Two of these ribs stand inside each wing of a survey drone, one either side of the metal saddles that carry a rotor boom. They pass the rotor loads to the wing's spars.

Positions are distance behind the root leading edge / height above the flat underside, in mm. Glued spars: 18 diameter at 75/12, and 12 at 188/9. Saddle bolts, M4: 53/9 and 208/9. Both spars rest on a 3 mm lower skin, which can be slotted. The top skin's inner face is 29 high at 45, 33 at 95, 31.5 at 132, 27 at 175 and 19 at 218.

A 2 mm plate between the ribs, level at 8, needs a 24 wide seat centred at 125. Leads cross at 162/13, in a bundle about 14 x 5.

One rotor at full thrust puts 147 N on the front saddle, shared by two ribs. 1,600 a year.

A rib works in its own plane, so flat 2 mm phenolic laminate suits it, routed in one pass. Half of 147 N on an M4 bolt presses the hole with 73/(4 x 2) = 9 MPa, which is little.

The outline runs from 45 to 218 mm behind the leading edge, which leaves about 6 mm or more beyond each bolt hole. Its top follows the skin with 0.3 mm to spare.

The lower edge needs care. The spars rest on the skin, so a rib that stopped at the skin would have both spar holes open at the bottom. I let it reach down through the skin in two feet, and each spar then has a closed ring with about 3 mm below it. Between the feet the edge stays above the skin.

The socket plate's tab gets a 24.2 x 2.2 mm slot with relieved corners, and the leads a 24 x 12 mm window with round corners.

The model, in build123d:

```python
"""Boom rib."""

import math
from build123d import *

SUB = Mode.SUBTRACT


def tan(degrees):
    return math.tan(math.radians(degrees))


PLATE = 2
GLUE = 0.1  # play of a bonded seat
ROUTER_D = 2  # the cutter of the laminate plates
EDGE = 3  # thickness of the trailing edges
TOP_SKIN = 4
LOW_SKIN = 3


class WING:
    """One wing panel: x from the root seam, y from the root leading edge, z from its flat underside."""

    ROOT = (111, 0, 140)
    CHORD, SET, RISE, FLAT = 298, 2, 0.096, 0.1  # the section is 13% thick and flat from 10% of the chord
    # x, leading edge, trailing edge, fullness
    TIP = [(889, -14, -298, 1), (911, -16, -298, 1), (929, -21, -298, 0.97), (947, -30, -298, 0.88), (959, -42, -297, 0.76), (967, -58, -294, 0.64),
           (975, -95, -288, 0.52), (980, -150, -282, 0.45), (985, -205, -274, 0.45), (989, -240, -264, 0.5)]
    HINGE_Y, FLAP, THROW = -213, (336, 874), (-22, 28)
    HINGES = [389 + 105 * k for k in range(5)]
    SPARS = [(-75, 18, 900, 100), (-188, 12, 551, 70)]  # y, diameter, reach into the panel and into the fuselage
    SPAR_PLAY = (0.1, 0.3)  # ground off the plug-in ends: the main spar locates the wing, the rear one takes up the error of their pitch
    WEBS = ((0, 57), (62, 293), (324, 745), (780, 901))  # foam between the main spar and the top skin, open at the laminate ribs and the pitot hoses
    RIBS = (140, 268, 400, 545, 690, 800)
    SKIN_FRONT, SKIN_END, BAY_REAR, INNER_BAY_REAR = 30, 908, -196, -246
    CATCH_Y, BUTTON, BUTTON_PLAY = -120, 41, 2
    PLUG, PLUG_Y, PLUG_Z = (30, 10), -162, 15
    LINK_X, LINK, HORN = 341, 85, 28  # plane of the pushrod, the servo's shaft ahead of the hinge, and the horn's radius
    ROOT_END = -298


BOOM_X = 420
BOOM_PLUG_Y = -125
SOCKET_PLATE_Z = 7
SOCKET_PLATE_TAB = 24
SADDLE_Y = (-53, -208)
BOOM_RIB_FEET = ((-90, -45), (-218, -176))  # where the boom ribs reach down round the spars
LUG_HALF = 9
LUG_BOLT_Z = 9
LUG_BOLT_HOLE = 4.1


def chord_z(p, y):
    """Height of the chord plane, where a panel's mould parts."""
    return EDGE / 2 + (y + p.CHORD) * tan(p.SET)


def nose_y(p, x):
    return p.TIP[0][1] * x / p.TIP[0][0]


def top_z(p, y, nose=0, end=None, full=1):
    """Height of the aerofoil's upper side."""
    chord = nose - (end or -p.CHORD)
    s = max(nose - y, 0) / chord
    return chord_z(p, y) + full * p.RISE * chord * math.sqrt(s) * (1 - s) * (1 + 0.15 * s) / 0.405 + EDGE / 2 * s


def spar_z(d):
    return LOW_SKIN + d / 2


BOOM_ON_WING = BOOM_X - WING.ROOT[0]


def reliefs(sketch):
    """Where the router's cutter runs into each square inside corner, so that a tab or socket goes home."""
    face, cuts = sketch.face(), []
    for wire in face.wires():
        edges = wire.order_edges()
        for before, after in zip([edges[-1], *edges], edges):
            turn = after % 0 - before % 1
            if turn.length > 1.2 and not face.is_inside(after @ 0 + turn / 20):
                cuts.append(Face(Wire.make_circle(ROUTER_D / 2 + 0.05, Plane(after @ 0 + turn.normalized() * (ROUTER_D / 2 - 0.05)))))
    return cuts


RIB_WAY, RIB_WAY_Z = (24, 12), 13  # for the leads through each laminate rib


def rib_roof(front, rear):
    """The top of a laminate rib, under the wing's skin."""
    nose = nose_y(WING, BOOM_ON_WING + LUG_HALF + PLATE)
    return [(y := front + (rear - front) * k / 4, top_z(WING, y, nose) - TOP_SKIN - 0.3) for k in range(5)]


(front0, front1), (rear0, rear1) = BOOM_RIB_FEET
roof = rib_roof(front1, rear0)
with BuildPart() as piece:
    with BuildSketch() as outline:
        with BuildLine():
            Spline(*roof)
            Polyline(roof[-1], (rear0, 0), (rear1, 0), (rear1, LOW_SKIN), (front0, LOW_SKIN), (front0, 0), (front1, 0), roof[0])
        make_face()
        for y, d, _, _ in WING.SPARS:
            with Locations((y, spar_z(d))):
                Circle((d + GLUE) / 2, mode=SUB)
        with Locations([(y, LUG_BOLT_Z) for y in SADDLE_Y]):
            Circle(LUG_BOLT_HOLE / 2, mode=SUB)
        with Locations((WING.PLUG_Y, RIB_WAY_Z)):
            RectangleRounded(*RIB_WAY, 3, mode=SUB)
        with Locations((BOOM_PLUG_Y, SOCKET_PLATE_Z + PLATE / 2)):
            Rectangle(SOCKET_PLATE_TAB + 0.2, PLATE + 0.2, mode=SUB)
        add(reliefs(outline.sketch), mode=SUB)
    extrude(amount=PLATE / 2, both=True)

result = piece.part
```
